All the switchgear at the rear of a die bonder, about 20 kg of devices, sits on one upright part that is wired on the bench and then lifted into the cabinet whole; 12 are needed a year. Its origin is midway between two steel uprights, which have M5 threads at x = ±500, y = ±560. It carries three device rails, 940 mm long, at y = 0 and ±330, four level cable ducts at y = ±165 and ±490 and two upright ducts at x = ±560, each with M4 screws at its middle and 450 mm to either side, plus a circuit board on four press-in standoffs, 108 x 68 mm apart round (450, 330), and it must connect the metal rails to protective earth in dry indoor air.

The rails are earthed through the plate, so its surface must conduct. Galvanised sheet does this bare and resists rust; paint would have to be scraped off at every rail.

Ducts and upright screws set the size, 1200 x 1160 mm. At 2.5 mm the sheet takes M4 threads directly, with 3.5 turns, so the 27 rail and duct screws need no nuts behind the plate.

A flat sheet this large would flap when lifted. The top and bottom edges are folded 25 mm toward the devices over a length of 940 mm, which makes the edges stiff and leaves the back flat against the uprights.

The sheet weighs 1.2 x 1.16 m x 2.5 mm x 7.85 = 27 kg, and with the devices nearly 50 kg, too much to hold by hand while screws go in. Two 20 mm holes near the top, 800 mm apart, take a sling. A 6 mm hole takes the earth stud. Laser cutting makes every hole in one go, before folding and tapping.

The part in FreeCAD (millimetres):

```python
"""Mounting plate."""

import math
import FreeCAD as App
import Part
from FreeCAD import Vector

UP = Vector(0, 0, 1)
CLEAR = {2: 2.4, 2.5: 2.9, 3: 3.4, 4: 4.5, 5: 5.5, 6: 6.6, 8: 9, 16: 20}


def pm(half, middle=0):
    return (middle - half, middle + half)


def grid(xs, ys, z):
    """Every combination of the given x, y and z."""
    return [Vector(x, y, z) for x in xs for y in ys]


def row(count, pitch, middle=0):
    return [middle + (k - (count - 1) / 2) * pitch for k in range(count)]


EARTH_STUD = (6, 16)
UPRIGHT_Y = 500
PLATE_SIZE = (1200, 1160, 2.5)
PLATE_SCREWS = grid(pm(UPRIGHT_Y), pm(560), 0)
PLATE_EARTH = Vector(-500, -400, 0)
SLING_HOLES = grid(pm(400), (548,), 0)
DIN_ROWS = (-330, 0, 330)
DUCT_ROWS = (-490, -165, 165, 490)
DIN_LENGTH = 940
DIN_SCREW_X = row(3, 450)
RISER_Y = 560
AMPLIFIER = Vector(450, DIN_ROWS[2], 0)
BOARD_SCREWS = grid(pm(54), pm(34), 0)
STANDOFF = (4.2, 18)


def bent_lip(reach, height, t):
    """Sheet bent up at an inner radius of t, with the outer corner of the bend at the origin."""
    def point(x, z):
        return Vector(x, -reach / 2, z)

    def on_bend(r):
        return point(-2 * t + r * math.sqrt(0.5), 2 * t - r * math.sqrt(0.5))

    edges = [
        Part.makeLine(point(-2.5 * t, 0), point(-2 * t, 0)),
        Part.Arc(point(-2 * t, 0), on_bend(2 * t), point(0, 2 * t)).toShape(),
        Part.makeLine(point(0, 2 * t), point(0, height)),
        Part.makeLine(point(0, height), point(-t, height)),
        Part.makeLine(point(-t, height), point(-t, 2 * t)),
        Part.Arc(point(-t, 2 * t), on_bend(t), point(-2 * t, t)).toShape(),
        Part.makeLine(point(-2 * t, t), point(-2.5 * t, t)),
        Part.makeLine(point(-2.5 * t, t), point(-2.5 * t, 0)),
    ]
    return Part.Face(Part.Wire(edges)).extrude(Vector(0, reach, 0))


def edge_flange(sheet, place, length, height, t):
    """Folds a sheet's edge up, with a relief at each end; place lies on the outer corner of the bend, x pointing out."""
    gap = length + 5 * t
    relief = Part.makeBox(5 * t, gap, 2 * t, Vector(-2.5 * t, -gap / 2, -t))
    lip = bent_lip(length, height, t)
    matrix = place.toMatrix()
    return sheet.cut(relief.transformed(matrix)).fuse(lip.transformed(matrix)).removeSplitter()


def holes(d, points, depth):
    return [Part.makeCylinder(d / 2, depth, p, UP) for p in points]


def rail_and_duct_screws(z):
    return grid(DIN_SCREW_X, DIN_ROWS + DUCT_ROWS, z) + grid(pm(RISER_Y), DIN_SCREW_X, z)


width, height, t = PLATE_SIZE
part = Part.makeBox(width, height, t, Vector(-width / 2, -height / 2, 0))
corners = [e for e in part.Edges if e.BoundBox.ZLength > t / 2]
part = part.makeFillet(5, corners)

for side in (-1, 1):
    place = App.Placement(Vector(0, side * height / 2, 0), App.Rotation(UP, side * 90))
    part = edge_flange(part, place, DIN_LENGTH, 25, t)

drills = holes(CLEAR[5], PLATE_SCREWS, t)
drills += holes(4, rail_and_duct_screws(0), t)
drills += holes(20, SLING_HOLES, t)
drills += holes(EARTH_STUD[0], [PLATE_EARTH], t)
drills += holes(STANDOFF[0], [AMPLIFIER + p for p in BOARD_SCREWS], t)

result = part.cut(drills)
Part.show(result)
```
